One gear drives both jaws of a small gripper, 25.5 mm each. Heights count from the servo's mounting face. The servo's shaft has a 25-tooth spline of 5.9 mm from 0.5 to 3.3 mm, an M3 centre screw with a head 7 mm across and 1.4 mm high, and round it a collar with a 10.6 mm bore, 1.2 mm high. Two racks of module 0.5 and 20° lie between 3.5 and 6.5 mm, their pitch lines 9.5 mm to either side of the axis, their tips at 9.0 and roots at 10.125 mm. A rail crosses in front at 7.5 mm. The gear is fitted to the servo first, then passes a 21 mm hole and slides in between the racks. Their distance is not adjusted at assembly, so the mesh must tolerate some error. Stall torque is 1.18 N m; 1,500 are needed a year.

At stall each rack takes 1.18 / (2 × 0.0095) = 62 N. On one tooth, over the rack's 3 mm, that is about 62 / (3 × 0.5 × 0.38) = 110 MPa, too much for plain nylon. I use 420 stainless: turned blank, broached spline, hobbed teeth.

A pitch radius of 9.5 mm gives 38 teeth, and 154° of turn for the jaws' travel. The teeth are 4 mm wide, from 3 to 7 mm, so they overlap the racks by 0.5 mm on each side and clear the rail by 0.5 mm.

A profile shift of −0.2 modules makes the tip radius 9.9 mm. Each rack can then come 0.22 mm nearer before it binds, and the gear passes the 21 mm hole. A 0.3 mm chamfer on the front of the teeth leads them in between the racks.

The hub is 10 mm across and turns inside the servo's collar. The screw head sinks into a 7.5 mm recess.

The part in CadQuery (millimetres):

```python
"""Pinion. Sits on the gripper servo's spline like a horn."""

import math
import cadquery as cq

LEAD_IN = 0.3
SPLINE = 5.9
SPLINE_ROOT = 5.4
SPLINE_TEETH = 25
SPLINE_FROM = 0.5
HORN_RECESS = 7.5
HORN_SEAT = 3.4
MODULE, TEETH, PRESSURE, BACKLASH, SHIFT = 0.5, 38, 20, 0.05, -0.2  # each rack can come 0.22 nearer before it binds
PINION_HUB, PINION_FROM, PINION_TO = 10, 3, 7
PITCH_R = MODULE * TEETH / 2
TIP_R = PITCH_R + (1 + SHIFT) * MODULE


def circle_of(diameter, angles):
    return [(diameter / 2 * math.cos(math.radians(a)), diameter / 2 * math.sin(math.radians(a))) for a in angles]


def spline_points():
    return [circle_of((SPLINE, SPLINE_ROOT)[k % 2], [k * 180 / SPLINE_TEETH])[0] for k in range(2 * SPLINE_TEETH)]


alpha = math.radians(PRESSURE)
base, root, tip = PITCH_R * math.cos(alpha), TIP_R - 2.25 * MODULE, TIP_R
involute = lambda r: math.tan(math.acos(base / r)) - math.acos(base / r)
half = lambda r: ((math.pi / 2 + 2 * SHIFT * math.tan(alpha)) * MODULE - BACKLASH) / (2 * PITCH_R) + involute(PITCH_R) - involute(max(r, base))
polar = lambda r, a: (r * math.cos(a), r * math.sin(a))
radii, pitch = [root + (tip - root) * k / 3 for k in range(4)], 2 * math.pi / TEETH

profile = cq.Workplane("XY", origin=(0, 0, PINION_FROM)).moveTo(*polar(root, -half(root)))
for a in (k * pitch for k in range(TEETH)):
    profile = (
        profile.spline([polar(r, a - half(r)) for r in radii[1:]], includeCurrent=True)
        .threePointArc(polar(tip, a), polar(tip, a + half(tip)))
        .spline([polar(r, a + half(r)) for r in radii[-2::-1]], includeCurrent=True)
        .threePointArc(polar(root, a + pitch / 2), polar(root, a + pitch - half(root)))
    )
pinion = profile.close().extrude(PINION_TO - PINION_FROM)

# the teeth slide in between the racks over this chamfer
lead_in = (
    cq.Workplane("XZ")
    .polyline([(tip - 2 * LEAD_IN, PINION_TO + LEAD_IN), (tip + LEAD_IN, PINION_TO - 2 * LEAD_IN), (tip + LEAD_IN, PINION_TO + LEAD_IN)])
    .close()
    .revolve(360, (0, 0), (0, 1))
)
hub = cq.Workplane("XY", origin=(0, 0, SPLINE_FROM)).circle(PINION_HUB / 2).extrude(PINION_FROM - SPLINE_FROM)
recess = cq.Workplane("XY", origin=(0, 0, HORN_SEAT)).circle(HORN_RECESS / 2).extrude(PINION_TO)
spline = cq.Workplane("XY").polyline(spline_points()).close().extrude(PINION_TO)

result = pinion.cut(lead_in).union(hub).cut(recess).cut(spline)
```
